Job: hold the two bearings of a small wire pulley, so that wheel and bearings come out as one unit. Distances are measured back from the wire's plane.

The wheel is 42 mm across and its rear face is at 3. A hub collar, 15.2 mm across, stands out of that face to 5. The bearings are 5 x 16 x 5 mm, at 6 to 11 and 22 to 27, with a spacer of 8 mm diameter between their inner rings.

The housing presses into an insulating bush: bore 20 mm from 12 to 33, outside 23.92 mm, with a 30 mm collar from 12 to 15. The bush must still slide into a 24 mm hole afterwards. A cap with a 17.08 mm plug, 5 mm long, closes the rear end at 33.

The wire pulls with up to 31 N at 5500 rpm. Coolant sprays on the wheel, and the housing is live, so stay well inside the bush's collar. We need 360 a year.

The wire pulls in front of both bearings, so the front one carries 31 x 24.5/16 = 47 N. That is little; alignment and coolant matter more.

I turn the housing from C360 brass, which cuts cleanly to close bores and does not rust. Both bearing seats are 15.99 mm, a light press. A 13 mm bore between them leaves a shoulder behind each outer ring. The seats therefore open to opposite ends, and their alignment must be watched in turning.

The front seat runs on to 3.4 mm from the wire's plane. There it surrounds the hub collar with 0.4 mm of gap, and its end face clears the wheel by 0.4 mm. This makes a labyrinth without a rubbing seal.

The body is 20.05 mm, so it grips the bush but can swell it by no more than 0.05 mm, to 23.97 mm. The front flange is 26 mm and stops against the bush; 2 mm of insulating collar stays bare all round. At the rear a 17 mm bore, 6 mm deep, takes the cap and leaves a 1.5 mm wall.

The model, in build123d:

```python
"""Cartridge. The wire's plane is z = 0, and distances back from it are negative z."""

import math
from build123d import *

HOLDER_GAP = 15  # from the wire's plane to the face on which the bush's collar rests
CARTRIDGE_D, CARTRIDGE_END, CAP_SEAT, BUSH_COLLAR, LABYRINTH = 20, -33, 17, 3, 0.4
X, Y, Z = Vector(1, 0, 0), Vector(0, 1, 0), Vector(0, 0, 1)
CUT = Mode.SUBTRACT
WAYS = {"x": X, "y": Y, "z": Z}
VIEWS = {"x": Plane.YZ, "y": Plane.XZ, "z": Plane.XY}  # sketches are (y, z), (x, z) and (x, y)


def sketch_plane(axis, at):
    return Plane(WAYS[axis] * at, VIEWS[axis].x_dir, VIEWS[axis].z_dir)


def outline(corners):
    """A face through the corners (u, v); a third number rounds that corner."""
    points, runs = [Vector(*c[:2]) for c in corners], []
    for k, (corner, here) in enumerate(zip(corners, points)):
        if len(corner) == 2 or not corner[2]:
            runs.append((here,))
            continue
        back, ahead = (points[k - 1] - here).normalized(), (points[(k + 1) % len(points)] - here).normalized()
        half = math.radians(back.get_angle(ahead)) / 2
        leg, rise = corner[2] / math.tan(half), corner[2] / math.sin(half) - corner[2]
        runs.append((here + back * leg, here + (back + ahead).normalized() * rise, here + ahead * leg))
    edges = []
    for run, following in zip(runs, runs[1:] + runs[:1]):
        if len(run) == 3:
            edges.append(Edge.make_three_point_arc(*run))
        if (following[0] - run[-1]).length > 1e-6:
            edges.append(Edge.make_line(run[-1], following[0]))
    return Face(Wire(edges))


def rounds(axis, centres, d, extent, mode=Mode.ADD):
    """A pattern of bosses or holes along an axis."""
    with BuildSketch(sketch_plane(axis, min(extent))) as section:
        with Locations(*centres):
            Circle(d / 2)
    extrude(section.sketch, max(extent) - min(extent), WAYS[axis], mode=mode)


def disc(d, extent, mode=Mode.ADD):
    rounds("z", [(0, 0)], d, extent, mode)


def turned(profile, mode=Mode.ADD):
    """A profile (r, z), revolved about z."""
    with BuildSketch(Plane.XZ) as section:
        add(outline(profile))
    revolve(section.sketch, Axis.Z, mode=mode)


def stepped(start, *steps, lead_in=0.5):
    """A shaft along z: each step is (diameter, where it ends); both ends are chamfered."""
    profile, z = [], start
    for d, end in steps:
        profile += [(d / 2, z), (d / 2, end)]
        z = end
    first, last = profile[0][0], profile[-1][0]
    turned([(0, start), (first - lead_in, start), (first, start + lead_in), *profile[1:-1], (last, z - lead_in), (last - lead_in, z), (0, z)])


lip = -3 - LABYRINTH
with BuildPart() as cartridge:  # seats for two bearings 625; its lip closes round the pulley's hub as a labyrinth
    stepped(CARTRIDGE_END, (CARTRIDGE_D + 0.05, BUSH_COLLAR - HOLDER_GAP), (26, lip))
    disc(CAP_SEAT, (CARTRIDGE_END, -27), CUT)
    disc(13, (-27, lip), CUT)
    for seat in ((-27, -22), (-11, lip)):
        disc(15.99, seat, CUT)

result = cartridge.part
```
